- Caps a robot's steel pedestal and carries the robot's cast foot. All positions are from the plate's centre.
- Underneath: square column, 280 mm outside, 8 mm wall.
- On top: a foot 268 mm square, held by four M16 on a 228 mm square into nuts under the plate, 24 mm across flats.
- Two 10 mm dowels at (90, 122) and (−122, −90) locate the foot, which must return to the same place after removal.
- A hand must reach through from the column to the cables that hang inside the foot.
- Tilting moment 1,900 N m.
- Room: 370 mm square.
- Yearly need: 300.

Each of two bolts is pulled with 1,900 / (2 × 0.228) = 4.2 kN, 18 mm inside the column's inner face. The weld that holds the plate down runs along the outer face, so the lever is 18 + 8 = 26 mm. Over a strip 36 mm wide, 12 mm of S235 sees 4,200 × 26 / (36 × 12² / 6) = 126 MPa, which is comfortable against a yield of 235.

The plate is 330 mm square, so it stands 25 mm past the column all round and leaves a ledge for a fillet weld underneath. A 200 mm opening lets a hand through and still leaves 32 mm of plate inside the column wall.

The blank is laser-cut, with 18 mm holes for the bolts. Welding would pull the dowel holes out of place, so these are reamed to 10 mm afterwards. Both edges of the outline and of the opening are chamfered 0.5 mm for hands and cables.

The part in FreeCAD (millimetres):

```python
"""Top plate."""

import FreeCAD as App
import Part
from FreeCAD import Vector

TOP_W, TOP_R, PLATE_T, TOP_HOLE = 330, 3, 12, 200
FOOT_BOLTS = 228  # square of four M16
FOOT_DOWEL, FOOT_DOWELS = (10, 24), [(90, 122), (-122, -90)]  # they let the foot down in one way only
EDGE_BREAK = 0.5  # chamfer on the cut edges that a hand or the harness meets
CLEAR = {3: 3.4, 4: 4.5, 5: 5.5, 6: 6.6, 8: 9, 10: 11, 16: 18}


def corners(a):
    return [(sx * a / 2, sy * a / 2) for sx, sy in ((1, 1), (-1, 1), (-1, -1), (1, -1))]


def drill(spots, d):
    """Cutters for holes through the plate."""
    above = 0.3
    return [Part.makeCylinder(d / 2, PLATE_T + 2 * above, Vector(x, y, -above)) for x, y in spots]


plate = Part.makeBox(TOP_W, TOP_W, PLATE_T, Vector(-TOP_W / 2, -TOP_W / 2, 0))
plate = plate.makeFillet(TOP_R, [e for e in plate.Edges if e.BoundBox.ZLength > PLATE_T / 2])
plate = plate.cut(Part.makeCylinder(TOP_HOLE / 2, PLATE_T + 2, Vector(0, 0, -1)))  # the way to the harness' loop
plate = plate.makeChamfer(EDGE_BREAK, [e for e in plate.Edges if e.BoundBox.ZLength < 0.01])
plate = plate.cut(drill(corners(FOOT_BOLTS), CLEAR[16]) + drill(FOOT_DOWELS, FOOT_DOWEL[0]))

result = plate
Part.show(result)
```
